An X-ray tube with its mount, about 800 N together, stands on a small height-adjustable table. This is the table's top plate; we build five machines a year.

Datum is the centre of the square stand below, with y pointing away from the beam.
- Four 40 mm square tubes stand under the plate, at 136 mm from both centre lines. They slide in legs whose outside measures 320 mm square.
- A skirt, 4 mm thick, hangs from the rim and must pass outside the legs when the table is lowered.
- An M20 jack rod comes up at x = 0, y = -95. A nut under the plate carries it.
- The mount stands on four M12 studs, at x = 65 mm either side, y = -160 and y = -18. They set its tilt and must stand firm in the plate.

The load's centre of mass lies at y = -220, ahead of the front studs.

Since the load hangs ahead of the plate, the front studs are pressed down by more than the whole weight: 800 x 202/142 = 1,140 N, while the rear pair is pulled up. Each front stud bears 570 N, 71 mm inside the supporting tubes, which is 40 N m. If only a 60 mm strip of 12 mm plate carried that, less the stud's own hole, it would see 35 MPa.

So 12 mm S235 is enough, and it gives the M12 studs one diameter of thread. The M20 hole is tapped too.

The plate is 340 x 360 mm. The width lets the skirt clear the legs by 6 mm on each side; the depth leaves 20 mm from the front studs to the edge. Corners are rounded to 8 mm to match the folded skirt. It is laser-cut with pilot holes, which are opened and tapped after welding, so the studs stand where they should.

The part in CadQuery (millimetres):

```python
"""Table top."""

import cadquery as cq

STAND_Y = 1660
TOP_T = 12
TOP_SIZE = (340, 360)
SKIRT = (68, 4)
ROD_Y = 1565
MOUNT_STUDS = [(x, y) for x in (-65, 65) for y in (1500, 1642)]

top = (
    cq.Workplane("XY")
    .box(*TOP_SIZE, TOP_T, centered=(True, True, False))
    .edges("|Z")
    .fillet(2 * SKIRT[1])
    .faces(">Z")
    .workplane(origin=(0, 0, TOP_T))
    .pushPoints([(x, y - STAND_Y) for x, y in MOUNT_STUDS])
    .hole(12)
    .faces(">Z")
    .workplane(origin=(0, 0, TOP_T))
    .pushPoints([(0, ROD_Y - STAND_Y)])
    .hole(20)
)

result = top
```
